The back half of a robot joint's drive carries the motor and fixes the whole drive to the arm. Its datum is the front face, where the gear unit is clamped by twelve M3 screws on Ø62. A Ø3 dowel on the same circle clocks the gear unit, and its Ø49.92 spigot, 2.5 mm long, centres it in the mouth of the stator's bore. Behind that face, the stator is Ø50 from 9 to 23 mm, with a Ø47 winding on to 26 mm; a 15 x 24 x 5 mm ball bearing lies from 26.5 to 31.5 mm; and a Ø40 brake with three M2.5 screws on Ø31 sits at 33 mm. The arm's bulkhead meets the drive 7 mm behind the datum. It has a Ø55.5 opening, six M4 screws on Ø67 and, on the same circle and opposite the gear's dowel, a hole for a Ø3 dowel. Motor leads must get out sideways behind the stator, 60° from the gear's dowel. Joint torque peaks at 55 N m, and a brake stop gives 77. 300 a year.

Torque enters at the front face and leaves 7 mm further back, so all the strength sits in one flange, Ø74 x 7. It has twelve M3 threads for the gear and six M4 for the bulkhead, set between them in angle. At 3 N m an M4 pulls 3.75 kN, so the six carry 6 x 3,750 x 0.15 x 0.0335 = 113 N m by friction, above the 77.

Behind the flange a Ø55 can holds the motor. Stator and rear bearing must share an axis; both seats open forwards, so they are turned from one side. Aluminium 6061-T6 leads the heat away.

The stator seat is 0.06 mm under size for a shrink fit. Warming by 0.06 / (50 x 23e-6) = 52 K just frees it, so the housing is warmed well past that. A shoulder at 23 mm stops the stack.

The end wall is 6 mm thick. It holds the bearing and gives the brake screws their thread. An 8 mm notch, cut from the rear, lets the leads out.

CAD program (FreeCAD, mm):

```python
"""Large motor housing. Z points to the rear; the front face, which is the datum, lies at z = 37."""

import math
import FreeCAD as App
import Part
from FreeCAD import Vector

MOTOR_FRONT, FLANGE_BACK = 37, 44
STATOR_Z = 46
STATOR_STACK = 14
REAR_BEARING_Z, CAN_FLOOR, CAN_END = 63.5, 64, 70
BRAKE_PCD = 31
BRAKE_ANGLES = (0, 120, 240)
LEAD_ANGLE = 60
LEAD_W = 8
LEAD_FLOOR = STATOR_Z + STATOR_STACK + 1
REAR_BEARING = (15, 24, 5)
STACK_ANGLE, SHELL_SCREWS, SHELL_ANGLE = 15, 6, 30
DOWEL_HOLE = 2.97
SHRINK_FIT = 0.06
RING_FIT = 0.01

stack_pcd, stack_n = 62, 12
stator_d, can_d, flange_d = 50, 55, 74
shell_pcd, shell_m = 67, 4
winding_d, stator_seat = stator_d - 2, stator_d - SHRINK_FIT


def polar(r, angle):
    return r * math.cos(math.radians(angle)), r * math.sin(math.radians(angle))


def circle(pcd, count, start=0):
    """The (x, y) of a bolt circle."""
    return [polar(pcd / 2, start + k * 360 / count) for k in range(count)]


def at_angles(pcd, angles):
    return [polar(pcd / 2, a) for a in angles]


def shell_circle():
    return circle(shell_pcd, SHELL_SCREWS, SHELL_ANGLE)


def shell_dowel():
    return polar(shell_pcd / 2, 180)


def stack_circle():
    return circle(stack_pcd, stack_n, STACK_ANGLE)


def stack_dowel():
    """The place of the dowel that clocks the gear unit to this housing."""
    return circle(stack_pcd, 1)


def chamfered(corners):
    """The outline through (r, z) corners; a third number chamfers that corner."""
    points = []
    for before, corner, after in zip(corners[-1:] + corners, corners, corners[1:] + corners[:1]):
        if len(corner) == 2:
            points.append(corner)
            continue
        for other in (before, after):
            share = corner[2] / math.dist(corner[:2], other[:2])
            points.append(tuple(corner[i] + (other[i] - corner[i]) * share for i in (0, 1)))
    return points


def section(corners):
    """Half the section of a round piece, to be revolved about Z."""
    points = [Vector(r, 0, z) for r, z in chamfered(corners)]
    return Part.Face(Part.makePolygon(points + points[:1]))


def motor_housing_section():
    seat, floor, stop = (REAR_BEARING[1] - RING_FIT) / 2, REAR_BEARING_Z + REAR_BEARING[2], STATOR_Z + STATOR_STACK
    return [(stator_seat / 2, MOTOR_FRONT, 0.5), (flange_d / 2, MOTOR_FRONT, 0.3), (flange_d / 2, FLANGE_BACK, 0.8), (can_d / 2, FLANGE_BACK),
            (can_d / 2, CAN_END, 0.8), (seat - 1.5, CAN_END), (seat - 1.5, floor), (seat, floor), (seat, CAN_FLOOR, 0.5),
            (winding_d / 2, CAN_FLOOR), (winding_d / 2, stop), (stator_seat / 2, stop)]


def lead_notch():
    """The radius of the centre of the round end of the notch for the motor's leads."""
    return winding_d / 2 + 1


def holes(points, d, bottom, top):
    return [Part.makeCylinder(d / 2, top - bottom, Vector(x, y, bottom)) for x, y in points]


def notch():
    """The notch for the motor's leads, open to the outside of the can."""
    inner, outer, half = lead_notch(), lead_notch() + 10, LEAD_W / 2
    a, b = Vector(inner, half, LEAD_FLOOR), Vector(inner, -half, LEAD_FLOOR)
    c, d = Vector(outer, -half, LEAD_FLOOR), Vector(outer, half, LEAD_FLOOR)
    outline = Part.Wire([
        Part.Arc(a, Vector(inner - half, 0, LEAD_FLOOR), b).toShape(),
        Part.LineSegment(b, c).toShape(),
        Part.LineSegment(c, d).toShape(),
        Part.LineSegment(d, a).toShape(),
    ])
    solid = Part.Face(outline).extrude(Vector(0, 0, CAN_END - LEAD_FLOOR))
    solid.rotate(Vector(0, 0, 0), Vector(0, 0, 1), LEAD_ANGLE)
    return solid


housing = section(motor_housing_section()).revolve(Vector(0, 0, 0), Vector(0, 0, 1), 360)

cuts = []
for points, d in ((stack_circle(), 3), (shell_circle(), shell_m), ([shell_dowel(), *stack_dowel()], DOWEL_HOLE)):
    cuts += holes(points, d, MOTOR_FRONT, FLANGE_BACK)
cuts += holes(at_angles(BRAKE_PCD, BRAKE_ANGLES), 2.5, CAN_FLOOR, CAN_END)
cuts.append(notch())

result = housing.cut(cuts)
Part.show(result)
```
